Hangs a motor coil from the floating load plate of an air isolator, and keeps that plate from lifting off.

- Datum: the load plate's underside and the flat side of the fixed housing; all parts at mid stroke
- Load plate: two M6 screws from above, 61 mm apart, 25.9 mm from the flat
- Coil carrier: 93 mm wide, 13.9 mm thick, mid-plane 35.45 mm from the flat, top edge 42 mm down; two M6 screws 61 mm apart, 51 mm down
- Housing flange: round, reaches 12.7 mm from the flat, underside 30 mm down. The part must catch it 0.5 mm beyond the normal lift
- Fixed yoke: 12.7 mm from the flat, top 45 mm down; magnets on its outer face, reaching 24.7 mm from the flat, top 66 mm down
- Travel: ±3.2 mm vertically, ±2.2 mm sideways
- Goes in edgeways, with the coil attached
- Earthquake: assume 8 kN uplift a corner, shared by two
- 200 a year

One block does both jobs: it carries the coil and hooks under the housing's flange. I mill it from aluminium bar, as it floats with the tool, hangs close to strong magnets and leads heat away from the coil. It is anodised.

The body is 19.05 mm thick and stays 3.7 mm from flange and yoke, against 2.2 mm of sway. A rebate 6.95 mm deep takes half the carrier's thickness and puts the carrier on its mid-plane; the ledge above sets its height.

The lip has 15 mm between flange and yoke. Its top lies 3.7 mm under the flange, for 3.2 mm of lift and the 0.5 mm. At 7 mm thick it still clears the yoke by 1.1 mm at full drop. It ends 3 mm from the housing, 0.8 mm more than the sway.

Even with 4 kN at its tip, 13.4 mm from the root, the lip sees only 4000 x 13.4/760, about 71 MPa. It runs straight across the full 93 mm, so it slides under the flange edgeways.

The model, in FreeCAD:

```python
"""Coil hanger. y runs up from the coil's middle, z away from the housing: the load plate's underside is on y = 110, the housing's flat on z = -35.45.
Its outer face on z = 0; the carrier sits in the rebate. The lip hooks under the housing's flange, and holds the payload down."""

import FreeCAD as App
import Part
from FreeCAD import Vector

MODULE_H = 254
FLANGE_T = 8
FLANGE_Z = 223
LIFT, SWAY = 3.2, 2.2  # each way, to the hard stops
LOAD_T = 9
LOAD_Z = MODULE_H - LOAD_T
MOTOR_Z = 135
YOKE_T = 12.7
YOKE_GAP = 45.5
MAGNET_T = 12
AIR_GAP = SWAY + 1.6  # the fullest roll between the lift stops takes 1.4 more at the foot of the coil
CARRIER_W, CARRIER_TOP, CARRIER_T = 93, 68, YOKE_GAP - 2 * (MAGNET_T + AIR_GAP)
HANGER_T, HANGER_BOTTOM, HANGER_TOP, HANGER_SCREW, CARRIER_SCREW_V = 19.05, 51, LOAD_Z - MOTOR_Z, 30.5, 59
HANGER_FACE = YOKE_T + YOKE_GAP / 2
HOOK_T, HOOK_TOP, HOOK_GAP = 7, FLANGE_Z - FLANGE_T - LIFT - 0.5 - MOTOR_Z, SWAY + 0.8  # the lip under the flange of the housing
PITCH = {3: 0.5, 4: 0.7, 5: 0.8, 6: 1, 8: 1.25, 10: 1.5, 12: 1.75, 16: 2}
SIDES = (-1, 1)
UP = Vector(0, 0, 1)
REAR = Vector(0, 1, 0)


def drill(shape, places, way, d, depth):
    """Holes from places on a face that looks along way; they run the other way."""
    for place in places:
        shape = shape.cut(Part.makeCylinder(d / 2, depth, place, -way))
    return shape


def tap(shape, places, way, d, depth):
    """A blind thread, its core drilled three pitches deeper."""
    shape = drill(shape, places, way, d, depth)
    return drill(shape, places, way, round(d - PITCH[d], 1), depth + 3 * PITCH[d])


def slab(x0, x1, y0, y1, z0, z1):
    return Part.makeBox(x1 - x0, y1 - y0, z1 - z0, Vector(x0, y0, z0))


hanger = slab(-CARRIER_W / 2, CARRIER_W / 2, HANGER_BOTTOM, HANGER_TOP, -HANGER_T, 0)
hanger = hanger.fuse(slab(-CARRIER_W / 2, CARRIER_W / 2, HOOK_TOP - HOOK_T, HOOK_TOP, HOOK_GAP - HANGER_FACE, -HANGER_T)).removeSplitter()
hanger = hanger.cut(slab(-CARRIER_W / 2, CARRIER_W / 2, HANGER_BOTTOM, CARRIER_TOP, -CARRIER_T / 2, 0))
hanger = drill(hanger, [Vector(s * HANGER_SCREW, CARRIER_SCREW_V, 0) for s in SIDES], UP, 6, HANGER_T)
hanger = tap(hanger, [Vector(s * HANGER_SCREW, HANGER_TOP, -HANGER_T / 2) for s in SIDES], REAR, 6, 13)

result = hanger.removeSplitter()
Part.show(result)
```
